- Under the beam over a guard door, something must hold the pin on which the door's sliding stay runs, and stop the stay's buffer when the door is open.
- Datum: the pin's axis on the beam's underside; x runs along the beam away from the hinge, y into the cell.
- The pin is a 12 mm shoulder screw with an M10 thread. Its shoulder must end 25 mm below the beam.
- With the door open, the stay runs at 30° from x toward y. The buffer, 20 mm in diameter, arrives along that line from beyond the pin and must meet a square face 20 mm from the axis. It lies 5 to 25 mm below the beam.
- The steel beam ends at y = 8 mm; the shut door's back lies at y = -20 mm.
- Buffer force: 1.4 kN.
- 60 a year.

One piece does both jobs, so the distance from pin to stop does not depend on the welding. It is S235 plate, 25 mm thick: that sets the pin's height and covers the whole buffer. Its outline is laser-cut, and the laser marks the hole's centre. The hole is drilled 8.5 mm, too small for a clean laser cut in plate this thick, and tapped M10 right through. The block is then welded under the steel beam.

The stop face is slanted 30° from square to the beam, so that it stands square to the stay and the buffer is pressed straight. A square-ended block would meet the buffer on one edge. The face is 44 mm long and holds the 20 mm buffer clear of both rounded corners.

The block is 80 mm long at its front edge and 58 mm at the back. It runs from y = -16 to 22 mm: 4 mm clear of the shut door, and 14 mm past the beam's edge, where the buffer needs backing. The long side gives room for the weld that takes the 1.4 kN.

The part in CadQuery (millimetres):

```python
"""Stay block."""

import math
import cadquery as cq

REBATE = 55
PIVOT_DEPTH = 13
DOOR_SWING = 105
STAY_DEPTH = 72
STAY_ON_DOOR = 150
STAY_ON_BEAM = 400
STAY_BLOCK = (80, 25)
STAY_ANVIL = 20


DOOR_PIN, BEAM_PIN = (cq.Vector(along, STAY_DEPTH - PIVOT_DEPTH) for along in (STAY_ON_DOOR, STAY_ON_BEAM))
SWING = math.radians(DOOR_SWING)
STAY_OPEN = BEAM_PIN - cq.Vector(
    DOOR_PIN.x * math.cos(SWING) + DOOR_PIN.y * math.sin(SWING),
    DOOR_PIN.y * math.cos(SWING) - DOOR_PIN.x * math.sin(SWING),
)


def make_stay_block():
    """Welded under the top beam. Its slanted face is square to the stay when the door is open.

    z points up from the block's lower face, which lies 25 mm below the beam's underside.
    """
    (length, thickness), front, back = STAY_BLOCK, REBATE + 1 - STAY_DEPTH, 22
    way = STAY_OPEN.normalized()
    near, far = ((STAY_ANVIL - y * way.y) / way.x for y in (front, back))
    return (
        cq.Workplane("XY")
        .polyline([(near - length, front), (near, front), (far, back), (near - length, back)])
        .close()
        .extrude(thickness)
        .edges("|Z exc (<X and >Y)")
        .fillet(3)
        .edges("|Z and <X and >Y")
        .fillet(10)
        .faces(">Z")
        .workplane(origin=(0, 0, 0))
        .hole(10)  # M10
    )


result = make_stay_block()
```
